Under the 3 mm deck of a small robot car hang two gearboxes, each held between two upright hangers. Design the hanger; one shape serves all four places. Heights count down from the deck's top face, on the hanger's centre line.

- The inner hanger drops from above through a slot 10.15 x 3.25 mm. The outer one stands in a notch of the same length, only 1.2 mm deep, at the deck's edge.
- Two M3 screws pass through both hangers and the gearbox, 6.75 and 24.25 mm down.
- The gearbox must sit hard against the deck's underside, though deck thickness scatters by up to 0.2 mm.
- The overhung wheel pulls the inner hanger down with 7 N.
- Nothing may stand more than 8 mm above the deck or reach more than 33 mm below its top.
- Indoor use; 80,000 a year.

A flat T does the whole job: the stem goes through the slot and the head stays on top. It can be laser-cut from 3 mm acrylic, the same sheet as a deck of that thickness, and it fits the 3.25 mm slot with play.

The head is 15.5 mm wide and 5 mm high. It overlaps the slot by about 2.7 mm at each end, so the inner tab bears on 16 mm² and 7 N makes 0.4 MPa. In the shallow notch only about 1.1 mm of the thickness lies over the deck, which is the weaker seat.

The stem is 10 x 28 mm. The upper screw has an upright slot of 5 x 3.2 mm and the lower one a 3.6 mm hole, so the gearbox can move 0.3 mm either way and be set against the deck before the nuts are tightened. Corners of 1.5 mm at the foot lead the stem into its slot.

The model, in CadQuery:

```python
"""Motor tab. The head stands on y = 0 and the stem hangs to -y."""

import cadquery as cq

SHEET = 3
M3_CLEAR = 3.2
TAB_HEAD_W, TAB_HEAD_H = 15.5, 5
TAB_W, TAB_L = 10, 28  # stem, under the head
TAB_SLOT_L, TAB_HOLE = 5, 3.6  # let the gearbox be set hard against the deck
BOX_W = 23
MOUNT_PITCH = 17.5
SEAT_H = 1
WHEEL_D = 66
AXLE_Z = WHEEL_D / 2
DECK_Z = AXLE_Z + BOX_W / 2 + SEAT_H
DECK_TOP = DECK_Z + SHEET
TAB_HOLES_Z = (AXLE_Z + MOUNT_PITCH / 2, AXLE_Z - MOUNT_PITCH / 2)

upper, lower = (z - DECK_TOP for z in TAB_HOLES_Z)

head = (
    cq.Workplane("XY")
    .moveTo(0, TAB_HEAD_H / 2)
    .rect(TAB_HEAD_W, TAB_HEAD_H)
    .extrude(SHEET)
    .edges("|Z and >Y")
    .fillet(0.6)
)
stem = (
    cq.Workplane("XY")
    .moveTo(0, -TAB_L / 2)
    .rect(TAB_W, TAB_L)
    .extrude(SHEET)
    .edges("|Z and <Y")
    .fillet(1.5)  # leads the stem into its slot
)
tab = (
    head.union(stem)
    .faces(">Z")
    .workplane(origin=(0, 0, 0))
    .moveTo(0, upper)
    .slot2D(TAB_SLOT_L, M3_CLEAR, 90)
    .moveTo(0, lower)
    .circle(TAB_HOLE / 2)
    .cutThruAll()
)

result = tab
```
